- The flexible toothed gear of a 50:1 strain wave gearbox. It is bent oval at its open end and drives a hub at its closed end.
- Heights run from the open end.
- Oval bearing inside: 41.72 across when round, 6.16 wide, from height 0.3. It pushes the rim 0.3 out and in, 4,000 times a minute, for 5,000 hours.
- Fixed ring gear around it: 102 teeth, tips 43.7, roots 44.6, up to height 6.5; beyond, a 46 bore.
- Hub: flat face at height 26.5 with a 10 mm bore. Six M5 screws on a 17.5 circle, from 30°, clamp at 10 kN each. Three 2.5 mm pins on an 18.5 circle, from 0°, stand out of the hub.
- Clamp plate: 27 across, on the cup's floor at height 23.5, under the screw heads. Its 9.98 spigot goes through the cup into the hub's bore and centres the cup.
- Torque: 34 Nm repeated, 70 Nm in an emergency.
- Runs in grease; 3,000 a year.

The cup must bend over a billion times, so it has to be thin where it bends and stiff only where it is clamped. I turn it from alloy steel bar bought hardened and tempered, because a wall this thin would warp in a later quench.

It has 100 teeth, two fewer than the ring, for 50:1. They are 0.6 high and 43.78 over the tips, hobbed with a standard module 0.4 tool. The rim under them is 0.425 thick: 210,000 x 0.21 x 0.9/21.1² = 89 MPa of bending, before notch effects. The wall behind is 0.28. The teeth are crowned by 0.03 at the mouth, as the wall tilts when it flexes.

The diaphragm grows from 0.22 toward 0.4 at the boss, where a 1 mm fillet meets it. The boss is 27.2 across and 3 thick. Pin holes are 2.55, so the cup slides on. A 20° cone in the mouth leads the oval bearing in.

The part in build123d (millimetres):

```python
"""Flexspline. The toothed cup, round as it is made. The wave generator bends its rim out by 0.3, into mesh at two places."""

from math import acos, atan2, cos, degrees, hypot, pi, radians, sin, sqrt, tan
from build123d import *

EDGE = 0.3  # lead-in chamfer
FINE_EDGE = 0.2
LEAD_SLOPE = tan(radians(20))  # of the cone that leads the wave generator in
CLEARANCE = {3: 3.4, 4: 4.5, 5: 5.3}
HOB_MODULE, PRESSURE_ANGLE = 0.4, 20
HOB_ADDENDUM, HOB_TIP_ROUND = 1.25 * HOB_MODULE, 0.2 * HOB_MODULE
CUP_TEETH = 100
TOOTH_HEIGHT = 0.6
HUB_Z = 25
HUB_BORE = 10
HUB_HOLES = 6
HUB_SCREW = 5
CUP_CIRCLE = 17.5
CUP_HOLE_CLOCK = 180 / HUB_HOLES
PIN_D = 2.5
PIN_CIRCLE = 18.5
PINS = 3
PIN_SINK = 3.1
FLEX_D = 41.72
FLEX_OUTER_W = 6.16
CUP_Z, CUP_TEETH_W = -1.5, 7.5
CUP_BORE = FLEX_D + 0.01  # a sliding fit on the flexible bearing
CUP_RIM, CUP_WALL = 0.43, 0.28
DIAPHRAGM, DIAPHRAGM_ROOT = 0.22, 0.4  # it thickens toward the boss, where bending and torque are greatest
DIAPHRAGM_THIN_D, DIAPHRAGM_BLEND = 34, 20
WAVE_DEPTH = 0.3  # the bearing's outer ring lies this far inside the cup's mouth
BALL_PLANE = WAVE_DEPTH + FLEX_OUTER_W / 2  # from the mouth
CROWN, CROWN_LAND = 0.03, 2
CROWN_RUN = BALL_PLANE - CROWN_LAND / 2
CUP_ROOT_R = FLEX_D / 2 + CUP_RIM
CUP_TIP_R = CUP_ROOT_R + TOOTH_HEIGHT
CUP_CORNER, BOSS_FILLET, TOOTH_RUN_OUT = 1.5, 1, 1.5
MOUTH_LEAD = 0.2  # with the bearing's own chamfer it spans more than the 0.3 that the oval stands out
BOSS_D, BOSS_T = 27.2, 3
CUP_L = HUB_Z - CUP_Z
CUP_PIN_HOLE = PIN_D + 0.05


def polar(radius, angle):
    return radius * cos(radians(angle)), radius * sin(radians(angle))


def outline(corners):
    """Spells out corners (r, z), (r, z, "c", chamfer) or (r, z, "r", radius) as points (r, z, arc radius).
    An arc ends at its point, and its radius is positive where the outline turns left."""
    points = []
    for k, (r, z, *edge) in enumerate(corners):
        if not edge:
            points.append((r, z, 0))
            continue
        here = Vector(r, z)
        back, on = ((Vector(*corners[(k + step) % len(corners)][:2]) - here).normalized() for step in (-1, 1))
        kind, size = edge
        reach = size if kind == "c" else size / tan(acos(back.dot(on)) / 2)
        first, last = here + back * reach, here + on * reach
        points += [(first.X, first.Y, 0), (last.X, last.Y, 0 if kind == "c" else size if on.cross(back).Z > 0 else -size)]
    return points


def half_section(corners):
    """The sketch that a turned piece is revolved from."""
    points = outline(corners)
    with BuildSketch(Plane.XZ) as section:
        with BuildLine():
            for start, end in zip(points[-1:] + points, points):
                if end[2]:
                    RadiusArc(start[:2], end[:2], -end[2])
                else:
                    Line(start[:2], end[:2])
        make_face()
    return section.sketch


def on_circle(diameter, angles, z=0):
    return [(*polar(diameter / 2, a), z) for a in angles]


def spaced(count, first=0):
    return [first + 360 / count * k for k in range(count)]


def crown(z):
    """How far the cup's teeth are sunk, at z from the mouth."""
    return CROWN * max(abs(z - BALL_PLANE) - CROWN_LAND / 2, 0) / CROWN_RUN


def cup_gap_sketch(sunk):
    """The gap that the hob rolls out between two of the cup's teeth, on the x axis: a fillet from its round tip, then an involute from its flank."""
    pitch_r, pressure = HOB_MODULE * CUP_TEETH / 2, radians(PRESSURE_ANGLE)
    hob_tip = CUP_ROOT_R - sunk - pitch_r  # heights on the hob's tooth count from the pitch circle
    land = HOB_MODULE * pi / 4 - HOB_ADDENDUM * tan(pressure) - HOB_TIP_ROUND * (1 - sin(pressure)) / cos(pressure)

    def rolled(across, height, normal):
        aside = height / tan(normal)
        return hypot(aside, pitch_r + height), degrees((across + aside) / pitch_r - atan2(aside, pitch_r + height))

    normals = [radians(a) for a in (90, 70, 55, 44, 36, 30, 25, 22, PRESSURE_ANGLE)]
    hob = [(land + HOB_TIP_ROUND * cos(a), hob_tip + HOB_TIP_ROUND * (1 - sin(a)), a) for a in normals]
    across, low, _ = hob[-1]
    high = sin(pressure) * (sqrt((CUP_TIP_R + 0.02) ** 2 - (pitch_r * cos(pressure)) ** 2) - pitch_r * sin(pressure))
    hob += [(across + share * (high - low) * tan(pressure), low + share * (high - low), pressure) for share in (0.3, 0.65, 1)]
    right, left = ([polar(r, side * a) for r, a in (rolled(*spot) for spot in hob)] for side in (-1, 1))
    with BuildSketch() as gap:
        with BuildLine():
            Spline(*right)
            Line(right[-1], left[-1])
            Spline(*left[::-1])
            Line(left[0], right[0])
        make_face()
    return gap.sketch


CUP_HOLE_ANGLES, PIN_ANGLES = spaced(HUB_HOLES, CUP_HOLE_CLOCK), spaced(PINS)
CUP_FLOOR = CUP_L - BOSS_T
CUP_SECTION = [
    (CUP_BORE / 2, MOUTH_LEAD / LEAD_SLOPE),
    (CUP_BORE / 2 + MOUTH_LEAD, 0),
    (CUP_TIP_R, 0, "c", EDGE),
    (CUP_TIP_R, CUP_TEETH_W),
    (CUP_BORE / 2 + CUP_WALL, CUP_TEETH_W + TOOTH_RUN_OUT, "r", CUP_CORNER),
    (CUP_BORE / 2 + CUP_WALL, CUP_FLOOR + DIAPHRAGM, "r", CUP_CORNER + DIAPHRAGM),
    (DIAPHRAGM_THIN_D / 2, CUP_FLOOR + DIAPHRAGM, "r", DIAPHRAGM_BLEND),
    (BOSS_D / 2, CUP_FLOOR + DIAPHRAGM_ROOT, "r", BOSS_FILLET),
    (BOSS_D / 2, CUP_L, "c", EDGE),
    (HUB_BORE / 2, CUP_L, "c", FINE_EDGE),
    (HUB_BORE / 2, CUP_FLOOR, "c", EDGE),
    (CUP_BORE / 2, CUP_FLOOR, "r", CUP_CORNER),
]

heights = (0, CROWN_RUN, CROWN_RUN + CROWN_LAND, CUP_TEETH_W + TOOTH_RUN_OUT)
sections = [Pos(0, 0, z) * cup_gap_sketch(crown(z)) for z in heights]
with BuildPart() as gap:
    loft(sections, ruled=True)
with BuildPart() as cup:
    revolve(half_section(CUP_SECTION), Axis.Z)
    with PolarLocations(0, CUP_TEETH):
        add(gap.part, mode=Mode.SUBTRACT)
    with Locations(*on_circle(CUP_CIRCLE, CUP_HOLE_ANGLES, CUP_L)):
        Hole(CLEARANCE[HUB_SCREW] / 2)
    with Locations(*on_circle(PIN_CIRCLE, PIN_ANGLES, CUP_L)):
        CounterSinkHole(CUP_PIN_HOLE / 2, PIN_SINK / 2, BOSS_T, 90)

result = cup.part
```
